Design the rod that carries a magnet plunger's blow to the trip lever of a circuit breaker. All distances run along the axis from the plunger's face at rest.
- The plunger moves 2.9 mm toward the lever and pushes the rod ahead of it.
- A fixed steel core lies in between: a 3.4 mm bore from 2.9 to 8.0, then a 2.1 mm bore to 11.3.
- A return spring, 3.0 mm outside and 2.5 inside, stands on the step at 8.0. It needs 7 mm at rest and presses the rod against the plunger with 0.7 to 1.5 N.
- The lever's pad is at 17.2, once the springs have taken up the play of the pivots (without play it would be at 16.3), and must be pushed at least 2.2 mm. At rest the rod may not touch it.
- The core is live, and the lever is linked to the other pole's.
- The rod must not weaken the magnet's pull across the gap.
- 400,000 a year.

A steel rod would bridge the magnetic gap and carry voltage to the lever. Moulded PBT-GF30 does neither, and it is light.

The spring leaves 1 mm between itself and the plunger, so the head is 1 mm thick. At 3.1 mm wide it bears on the 3.0 mm spring nearly all round and still dips into the core's 3.4 mm bore at the end of the stroke. The stem is 1.8 mm, free in both the spring and the 2.1 mm bore.

Overall length is 16.6 mm. That leaves 0.6 mm to the pad at rest, so the rod doesn't lean on the lever, and the remaining 2.3 mm of the stroke pushes it far enough. A 16 mm rod would stand 1.2 mm off and push it only 1.7 mm, 0.5 mm too little. The length counts on the 0.9 mm of play at the pad, since without play the rod would reach 0.3 mm into it. The lever's designer is therefore asked to keep that play above 0.3 mm, so that the rod stays clear, and to no more than 1.0 mm, so that the push still reaches 2.2 mm. The tip's edge is rounded to 0.5 mm, because the pad tilts as it turns.

One side of the head is cut flat, 1.1 mm from the axis. The moulding gate sits there, and its stub stays within the round of the head.

The part in FreeCAD (millimetres):

```python
"""Striker. z = 0 is the plunger's face at rest; the lever lies toward -z."""

import FreeCAD as App
import Part
from FreeCAD import Vector

STRIKER_D = 1.8
STRIKER_L = 16.6
GATE_FLAT = 1.1

head = Part.makeCylinder(1.55, 1, Vector(0, 0, -1))
pin = Part.makeCylinder(STRIKER_D / 2, STRIKER_L - 1, Vector(0, 0, -STRIKER_L))
tip = [e for e in pin.Edges if e.CenterOfMass.z < -STRIKER_L + 0.01]
pin = pin.makeFillet(0.5, tip)

striker = head.fuse(pin).removeSplitter()
striker = striker.cut(Part.makeBox(4, 2 - GATE_FLAT, 3, Vector(-2, GATE_FLAT, -2)))  # sinks the gate

result = striker
Part.show(result)
```
